Inside a small robot, a tray of electronics weighing about 0.5 kg is held above the drive motors. This part supports the tray's left side. Positions in mm: x left and y rearward from the robot's centre, z up from the floor.

- Fix to a vertical rail face at x = 95.6, through 3.4 holes at (y, z) = (-33.5, 88), (-15.5, 86) and (78, 88). Screws come from outside.
- Tray: underside at z = 78.5, edge at x = 80, M3 screws from above at (75.5, ±69).
- Motors below: 37 across, axes at y = ±85, z = 57, running inward from the rail.
- The battery, 165 (x) by 68 (y), centred, must lift straight out past the part once the tray is off.
- Two motor leads rise at x = 86.5, y = 43 and 56, in rubber grommets for 8 mm holes in 1.5 mm sheet. Their plugs do not pass through the grommets.
- 400 a year.

With only half a kilogram on four points, a light folded angle is enough. It is laser-cut from 1.52 mm 5052 aluminium, bent once and left uncoated.

The flange stands against the rail with three pressed-in M3 nuts, so the screws can be driven from outside. The shelf's underside is at z = 77, which is 1.5 mm above the motors.

Most of the shelf stops at x = 86. The battery reaches 82.5 and lifts past with 3.5 mm to spare at its end. Around the motor leads, from y = 36 to 62, the shelf reaches in to x = 81; the battery's side is at y = 34, so the gap there is only 2 mm. Only two ears reach in to x = 69 for the tray's screws. Their nuts hang below the shelf at y = ±69, beside the crown of each motor, where there is room for them.

The lead openings are notches, not holes, because the plugs cannot be threaded through. Each grommet slides in sideways on its lead, and the tray's edge then keeps it there.

The part in CadQuery (millimetres):

```python
"""Left ledge."""

import cadquery as cq

SKIN_T = 1.52
TUB_T = 1.9
PLATE_T = 3.04
CLINCH_M3 = 4.2
WALL_X = 100.5
LEDGE_SCREWS = [(-33.5, 88), (-15.5, 86), (78, 88)]
INNER_X = WALL_X - TUB_T
MOTOR_X = INNER_X - PLATE_T
LEDGE_Z, LEDGE_TOP, LEDGE_REAR, LEDGE_X, EAR_X, EAR_W, LEAD_SHELF = 77, 95, 86, 86, 69, 14, (81, 36)  # the battery lifts out between the ledges
TRAY_SCREW = (75.5, 69)
MOTOR_GROMMET = (8, 5, 12, 1.8)
MOTOR_GROMMET_X = 86.5
MOTOR_LEADS_Y = (43, 56)

TRAY_HOLES = [(TRAY_SCREW[0], s * TRAY_SCREW[1]) for s in (-1, 1)]

near, far, (lead_x, lead_y) = TRAY_SCREW[1] - EAR_W / 2, TRAY_SCREW[1] + EAR_W / 2, LEAD_SHELF
hole = MOTOR_GROMMET[0]
radius = 2 * SKIN_T
bend_x, bend_z = MOTOR_X - radius, LEDGE_Z + radius
length, middle = LEDGE_REAR + far, (LEDGE_REAR - far) / 2

edge = [(LEDGE_X, LEDGE_REAR), (LEDGE_X, far), (EAR_X, far), (EAR_X, near), (lead_x, near), (lead_x, lead_y), (LEDGE_X, lead_y), (LEDGE_X, -near), (EAR_X, -near), (EAR_X, -far)]
notches = [(MOTOR_GROMMET_X - hole / 2, y) for y in MOTOR_LEADS_Y]

shelf = (
    cq.Workplane("XY", origin=(0, 0, LEDGE_Z))
    .polyline([(bend_x, -far), (bend_x, LEDGE_REAR), *edge])
    .close()
    .extrude(SKIN_T)
    .edges("|Z and (not >X)")
    .fillet(1.5)
    .pushPoints(TRAY_HOLES)
    .circle(CLINCH_M3 / 2)
    .cutBlind(SKIN_T)
    .pushPoints(notches)
    .slot2D(2 * hole, hole)
    .cutBlind(SKIN_T)
)

flange = (
    cq.Workplane("YZ", origin=(MOTOR_X, 0, 0))
    .pushPoints([(middle, (bend_z + LEDGE_TOP) / 2)])
    .rect(length, LEDGE_TOP - bend_z)
    .pushPoints(LEDGE_SCREWS)
    .circle(CLINCH_M3 / 2)
    .extrude(-SKIN_T)
    .edges("|X and >Z")
    .fillet(3)
)

bend = (
    cq.Workplane("YZ", origin=(bend_x, 0, 0))
    .pushPoints([(middle, LEDGE_Z + SKIN_T / 2)])
    .rect(length, SKIN_T)
    .revolve(90, (1, bend_z, 0), (0, bend_z, 0))
)

result = shelf.union(bend).union(flange)
```
